This upright plate runs the length of a low 20 t rail cart, between its batteries and one lifting beam. Lengths y count from midway between the axles, heights from the rail head.

- Fits between the floor (38) and the deck (382), and between end plates at y −1830 and 2030. These are 10 thick, with slots 11 wide from 74.5 to 150.5 high.
- Cylinders press down with 49 kN each at y ±700, and wheels at y ±1340 carry it. The plate must bear the bending alone.
- Bearing housings, 164 across, enter from below at y ±1340, height 135.
- Four 16 mm hoses pass at y ±30, heights 130 and 170. Their guide takes M6 screws at y ±115, height 154.
- M18 sensors sit at (−70, 226) and (170, 190).
- Battery gas escapes just under the deck through 150 cm² or more.
- A hand reaches through near the floor at y −1700 and 1900.
- 24 a year.

Bending sets the plate: 49 kN × 0.64 m = 31 kN m between the cylinders. I use 10 mm S355 at the full height of 344 mm, laser cut with all its openings, then drilled and tapped M6 for the guide.

Six slots of 120 × 25 mm let out the gas through 172 cm². Their middles lie 25 mm below the top edge, where gas collects.

Two 172 mm arches, open downward, clear the housings by 4 mm all round. The hose window is 120 × 90 mm with 25 mm corners, and makes the weakest section, at about 210 MPa. Two 120 mm square holes let a hand through, and 18.5 mm holes take the sensors.

A tab 75 mm high at each end enters the end plate's slot and places the web for welding. It stops 1 mm short of the outer face.

The part in build123d (millimetres):

```python
"""Long web, drawn flat: x runs along the cart from midway between the axles, y is the height over the rail head."""

from build123d import *

LIMIT_Y = (-1700, 1900)
SKIN = 8
PLATE = 10
FRONT = -1850
REAR = 2050
DECK, BELLY = 390, 30
FLOOR, WEB_TOP = BELLY + SKIN, DECK - SKIN
FRONT_FACE, REAR_FACE = FRONT + 10, REAR - 10  # the deck overhangs the end plates
FRONT_IN, REAR_IN = FRONT_FACE + PLATE, REAR_FACE - PLATE
TAB_Z = (75, 150)
VENT, VENT_Y, VENT_DROP = (120, 25), (150, 385, 620), 25  # 172 cm2 under the deck let the batteries' gas out past the lifting beam
HAND_HOLE, HAND_HOLE_Z = 120, 130  # to the limit switches
HOSE_GUIDE_Z = 154
HOSE_GUIDE_PITCH = 230
AXLE_Y = 1340
WHEEL_D = 270
AXLE_Z = WHEEL_D / 2
HOUSING_D = 164
STROKE = 100
BEAM_BOTTOM = 220
HOSE_Z = (130, 170)
TARGET_Z = (68, 98)
LIFT_SENSORS = ((-70, BEAM_BOTTOM + 6), (170, TARGET_Z[1] + STROKE - 8))  # y, z: one sees the lowered beam, the other a finger under the raised beam
SENSOR_HOLE = 18.5
BOTH = (-1, 1)
CUT = Mode.SUBTRACT


def pair(pitch, centre=(0, 0)):
    return [(centre[0] + s * pitch / 2, centre[1]) for s in BOTH]


HOSE_GUIDE_HOLES = pair(HOSE_GUIDE_PITCH, (0, HOSE_GUIDE_Z))


def rect(x0, x1, y0, y1, radius=0, mode=Mode.ADD):
    with Locations(((x0 + x1) / 2, (y0 + y1) / 2)):
        if radius:
            RectangleRounded(abs(x1 - x0), abs(y1 - y0), radius, mode=mode)
        else:
            Rectangle(abs(x1 - x0), abs(y1 - y0), mode=mode)


def rounds(d, points, mode=CUT):
    with Locations(*points):
        Circle(d / 2, mode=mode)


def holes(d, points, top, depth=None):
    with Locations(*[(x, y, top) for x, y in points]):
        Hole(d / 2, depth)


def arch(d, x, z):
    """A round-topped opening that is open downward."""
    rounds(d, [(x, z)])
    rect(x - d / 2, x + d / 2, 0, z, mode=CUT)


def tab(x0, x1):
    rect(x0, x1, *TAB_Z)


def vents(top):
    with Locations(*[(e * y, top - VENT_DROP) for e in BOTH for y in VENT_Y]):
        SlotOverall(*VENT, mode=CUT)


with BuildPart() as piece:
    with BuildSketch():
        rect(FRONT_IN, REAR_IN, FLOOR, WEB_TOP)
        tab(FRONT_FACE + 1, REAR_FACE - 1)
        for e in BOTH:
            arch(HOUSING_D + 8, e * AXLE_Y, AXLE_Z)
        rect(-60, 60, HOSE_Z[0] - 25, HOSE_Z[1] + 25, 25, CUT)
        rounds(SENSOR_HOLE, LIFT_SENSORS)
        vents(WEB_TOP)
        with Locations(*[(y, HAND_HOLE_Z) for y in LIMIT_Y]):
            RectangleRounded(HAND_HOLE, HAND_HOLE, 30, mode=CUT)
    extrude(amount=PLATE)
    holes(6, HOSE_GUIDE_HOLES, PLATE)

result = piece.part
```
